A tilting mount for a 3 kg tool comes off a small robot's deck by hand, and this base joins its two uprights to the deck. From the centre of the pattern, with x along the tool, four M5 studs rise from the deck at x ±69, y ±72 mm and take knurled nuts. A gearbox, 52 x 32 mm at its foot, stands centred at y -72 with two M4 threads at x ±20 in its underside. A post, 52 x 10 mm, stands at y 52 with two more at x ±20. A cable clip needs an M3 thread at x -24, y -3. Knocks reach 10 N m about an axis across the robot. The base must lie flat on the deck, in rain and dirt, between tyres 198 mm apart. Fifty a year.

Everything this part joins lies in one plane, so I cut it by laser from 4 mm plate of 6061. A middle strip, 60 wide and 186 long, carries both uprights. Two cross arms, 20 wide with round ends, reach out to the studs.

The uprights are screwed from below, and their heads must not lift the plate off the deck. An M4 countersink is 2.5 deep and leaves 1.5 in 4 mm; a 3 mm plate would keep only 0.5.

The tool tilts on a shaft between the uprights, so a knock of 10 N m goes down through one of them: the gearbox, or the post when the tool meets its stops there. It tips the plate over one edge of the strip, and I count only the nearest stud on the other side, 69 + 30 = 99 mm away, which takes 10/0.099 = 101 N. The arm sticks out 39 mm from the strip, so it bends with 3900 N mm on a section modulus of 53 mm³, or 74 MPa. 6061-T6 yields at 240 MPa or more, so the arm holds.

A window of 36 x 82 between the uprights saves about 31 g and leaves a rim 12 wide on each side. The clip's thread sits in one of those rims.

CAD program (build123d, mm):

```python
"""Module foot."""

import math
from collections import namedtuple
from build123d import *

FOOT_T, FOOT_HALF, FOOT_Y, STUD_X, STUD_Y, RAIL_ARM = 4, 30, 93, 69, 72, 10
CABLE_CLIP = (-24, -3)
HOUSING_Y = 72
POST_Y = 47
POST_T = 10
FOOT_SCREW = 20
Holes = namedtuple("Holes", "kind d depth out spots through pitch", defaults=(False, 0))
UP = (0, 0, 1)
DOWN = (0, 0, -1)
COARSE = {2: 0.4, 2.5: 0.45, 3: 0.5, 4: 0.7, 5: 0.8, 6: 1, 8: 1.25, 12: 1.75, 16: 2}
CLEAR = {2: 2.4, 2.5: 2.9, 3: 3.4, 4: 4.5, 5: 5.5, 8: 8.4}
LEAD_IN = 0.4
TOP = (Align.CENTER, Align.CENTER, Align.MAX)


def facing(at, out):
    return Location(Plane(at, z_dir=out))


def drill(*sets):
    """Cuts sets of holes in the part that is being built. A blind thread has its core drilled two pitches deeper, a blind reamed hole 1 mm."""
    for kind, d, depth, out, spots, through, pitch in sets:
        with Locations(*[facing(at, out) for at in spots]):
            Cylinder((CLEAR[d] if kind == "sunk" else d) / 2, depth, align=TOP, mode=Mode.SUBTRACT)
            if kind == "sunk":
                Cone(d / 2, 1.12 * d, 0.62 * d, align=TOP, mode=Mode.SUBTRACT)
            if kind == "seat":
                Cone(d / 2, d / 2 + LEAD_IN, LEAD_IN, align=TOP, mode=Mode.SUBTRACT)
            if kind == "tap" and not through:
                pitch = pitch or COARSE[d]
                Cylinder((d - pitch) / 2, depth + 2 * pitch, align=TOP, mode=Mode.SUBTRACT)
            if kind == "pointed" or kind == "ream" and not through:
                size, deep = (d, depth) if kind == "pointed" else (round(d - 0.2, 1), depth + 1)
                Cylinder(size / 2, deep, align=TOP, mode=Mode.SUBTRACT)
                add(Solid.make_cone(size / 2, 0, 0.3 * size, Plane((0, 0, -deep), z_dir=DOWN)), mode=Mode.SUBTRACT)


def corners(builder, convex=True):
    """The sharp corners of a sketch's outline that point outward, or inward."""
    face, found = builder.face(), []
    edges = face.outer_wire().order_edges()
    spots = [edge @ t for edge in edges for t in (0, 0.5)]
    sense = sum(a.cross(b).Z for a, b in zip(spots, spots[1:] + spots[:1]))
    for before, after in zip(edges, edges[1:] + edges[:1]):
        turn = (before % 1).cross(after % 0).Z * math.copysign(1, sense)
        if (turn > 0.05) if convex else (turn < -0.05):
            found.append(face.vertices().sort_by_distance(after @ 0)[0])
    return found


STUDS = [(i * STUD_X, k * STUD_Y) for i in (-1, 1) for k in (-1, 1)]
FOOT_SCREWS = [(k * FOOT_SCREW, y) for y in (-HOUSING_Y, POST_Y + POST_T / 2) for k in (-1, 1)]
FOOT_HOLES = [Holes("sunk", 4, FOOT_T, DOWN, [(x, y, 0) for x, y in FOOT_SCREWS], True), Holes("tap", 3, FOOT_T, UP, [(*CABLE_CLIP, FOOT_T)], True)]

with BuildPart() as foot:
    with BuildSketch() as plan:
        Rectangle(2 * FOOT_HALF, 2 * FOOT_Y)
        with Locations((0, STUD_Y), (0, -STUD_Y)):
            SlotCenterToCenter(2 * STUD_X, 2 * RAIL_ARM)
        fillet(corners(plan) + corners(plan, False), 4)
        with Locations((0, -4)):
            RectangleRounded(2 * FOOT_HALF - 24, 82, 8, mode=Mode.SUBTRACT)
        with Locations(*STUDS):
            Circle(CLEAR[5] / 2, mode=Mode.SUBTRACT)
    extrude(amount=FOOT_T)
    drill(*FOOT_HOLES)

result = foot.part
```
